To change samples in a spectrophotometer, the user pushes and pulls a rod at the front. Please design that rod.

It runs in a plastic nose with a 6.4 mm bore, 21.7 mm long. Measure from the nose's front face. With the rod pushed home, the sample carriage has its front face 75.7 mm behind that face, with an M4 thread 8 mm deep. The hand knob has its back face 10.5 mm in front, with an M4 thread 9 mm deep. Both travel 54 mm forward from there. In front of the nose the rod also passes a slot in the cover, 7.4 mm wide.

The rod goes in from the front, through the nose; cover and knob follow. Allow for 10 N along it, and 10 N sideways at the knob's tip, 22 mm in front of the knob's back face. Spilled samples and 70 % ethanol reach it. We build 3,000 instruments a year, with one rod each.

The rod is 6 mm bar, which leaves 0.4 mm of play in the nose. The steel is 17-4 PH stainless, bought ground and already aged to H1025. The bar's surface does the sliding; only the ends are turned, and the rod is passivated against spills.

Its two shoulders are 75.7 + 10.5 = 86.2 mm apart, so carriage and knob each seat on a square face. Beyond each shoulder is an M4 end 7 mm long, short enough not to touch the bottom of either thread. Its first 1.5 mm is a relief, 3 mm across, so that the thread doesn't run out against the shoulder. Nothing is wider than 6 mm, so the rod passes through the nose, and with both ends alike it can't be fitted the wrong way round.

Drawn out, the knob's tip is 86.5 mm from the nose. A sideways 10 N gives 865 N mm there, or 41 MPa in the full rod. The relief behind the knob sees 10 x 22 = 220 N mm, or 83 MPa. The relief at the carriage bends too. The carriage has 0.1 mm to each side on its two guide rods, and these have as much in their holes, so with the pull rod drawn out the carriage tips until the rod bears on the nose's front edge, 21.7 mm in front of the relief. The carriage's rear end, 81.6 mm behind the relief, holds against that, so the relief takes 865 x 81.6 / (81.6 + 21.7) = 683 N mm, or 258 MPa, reckoned like the other without the shoulder's help. Should the guides fit without play, the rod moves only about 0.07 mm at the nose's front face, where it has 0.2 mm to each side, and the relief takes the whole 10 x (86.2 + 22) = 1,082 N mm, or 408 MPa. Annealed 303 is cheaper and easier to turn, but it yields at about 240 MPa, so a rod of it could stay bent. 17-4 PH aged to H1025 yields at about 1,000 MPa, 2.4 times the 408 MPa, and resists the spills at least as well. The joint at the carriage still needs a test.

The model, in FreeCAD:

```python
"""Pull rod. z = 0 is the shoulder at the knob and z runs back to the carriage; pushed home, the nose's front face is at z = 10.5."""

import math

import FreeCAD as App
import Part
from FreeCAD import Vector


def rise(run, angle):
    return run * math.tan(math.radians(angle))


DRAFT = 1
CHAMFER = 0.5
TOP = 130
ROD_Z = 32
BEAM_Y = 103
BEAM_Z = 70
WELL_D = 144
WELL_WALL = 2.5
CELLS = 4
CELL_PITCH = 18
BEAM_HEIGHT = 15
STROKE = (CELLS - 1) * CELL_PITCH
HOLDER_FLOOR = 3
CARRIAGE_Z = BEAM_Z - BEAM_HEIGHT - HOLDER_FLOOR
CARRIAGE_L = WELL_D - 2 * WELL_WALL - 2 * rise(TOP - CARRIAGE_Z, DRAFT) - STROKE  # the carriage slides in a well, whose end walls stop it
PULL_D = 6  # bar of 17-4 PH stainless, aged to H1025; annealed 303 could stay bent at the carriage's relief
ROD_SEAT_Y = BEAM_Y + STROKE / 2 - CARRIAGE_L / 2 + rise(CARRIAGE_Z - ROD_Z, DRAFT)
ROD_KNOB_Y = 3
ROD_THREAD = 7
ROD_RELIEF = 1.5
ROD_L = ROD_SEAT_Y - ROD_KNOB_Y


def turned(*outline):
    """The outline, as radius and z, turned about the z axis."""
    points = [Vector(x, 0, z) for x, z in outline]
    face = Part.Face(Part.makePolygon(points + points[:1]))
    return face.revolve(Vector(0, 0, 0), Vector(0, 0, 1), 360)


end = [(PULL_D / 2, 0), (1.5, 0), (1.5, ROD_RELIEF), (2, ROD_RELIEF), (2, ROD_THREAD - CHAMFER), (2 - CHAMFER, ROD_THREAD), (0, ROD_THREAD)]  # M4, with its relief

result = turned(*[(x, -z) for x, z in end[::-1]], *[(x, ROD_L + z) for x, z in end])
Part.show(result)
```
